Link wanted: the straight piece between shoulder and elbow of a white robot arm that serves coffee.

At each end it is bonded onto a flange with a spigot, 84.5 mm across and 25 mm long, and stops against the flange's shoulder. The two shoulders are 266 mm apart. A soft collar, with an 88 mm lip, covers each seam and must grip the link 8.5 to 11.5 mm from its end. A bundle of wires runs loose through the middle and is taped to the wall inside.

With the arm stretched out the link carries up to 116 Nm of bending; twist stays under 150 Nm. It may bend by no more than 1 mrad end to end, or the cup sags. It gets wiped often. One for each arm, 2,000 a year.

Stiffness decides here, not strength, and a round tube is stiff in bending and twist alike. I take 6061-T6 tube, 90 mm outside with a 3 mm wall, cut to 266 mm and painted. Under 116 Nm along its whole length it bends 116,000 × 266 / (69,000 × 777,000) = 0.6 mrad. The outside is 2 mm over the collar's lip, so the collar grips.

Stock tube is not round enough for a thin glue line, so each end is bored to 84.6 mm. That leaves 0.05 mm of glue a side and a 2.7 mm wall. The bore runs 1 mm deeper than the spigot, then tapers back to 84 mm, so the flange stops on its shoulder and not inside.

The bond is lightly loaded: 150 Nm of twist on a 42.25 mm radius and 6,640 mm² is 0.5 MPa. A 0.4 mm chamfer at each mouth leads the spigot in and keeps it from scraping off the glue.

The part in CadQuery (millimetres):

```python
"""Upper arm tube."""

import math
import cadquery as cq

UPPER_ARM = 425
LEAD_IN = 0.4
ARM_NECK_X, ARM_RIM_H = 66, 13.5
UPPER_TUBE_D, LINK_WALL, SPIGOT = 90, 3, 25
UPPER_TUBE_L = UPPER_ARM - 2 * (ARM_NECK_X + ARM_RIM_H)


def chamfered(outline):
    """The corners (r, z) of a closed outline; a third number breaks that corner."""
    corners = []
    for before, corner, after in zip([outline[-1], *outline], outline, [*outline[1:], outline[0]]):
        if len(corner) == 2:
            corners.append(corner)
            continue
        for other in (before, after):
            share = corner[2] / math.dist(corner[:2], other[:2])
            corners.append((corner[0] + (other[0] - corner[0]) * share, corner[1] + (other[1] - corner[1]) * share))
    return corners


def turned(outline):
    return cq.Workplane("XZ").polyline(chamfered(outline)).close().revolve(360, (0, 0, 0), (0, 1, 0))


def link_tube_outline(d, length, skirt=0):
    """Bored at each end for a bonded spigot; skirt would deepen the first bore, and is 0 here, so both ends are alike."""
    bore, seat, first = d / 2 - LINK_WALL, d / 2 - LINK_WALL + 0.3, SPIGOT + skirt
    return [(seat, 0, LEAD_IN), (d / 2, 0, 0.2), (d / 2, length, 0.2), (seat, length, LEAD_IN), (seat, length - SPIGOT - 1), (bore, length - SPIGOT - 2), (bore, first + 2), (seat, first + 1)]


outline = link_tube_outline(UPPER_TUBE_D, UPPER_TUBE_L)

result = turned(outline)
```
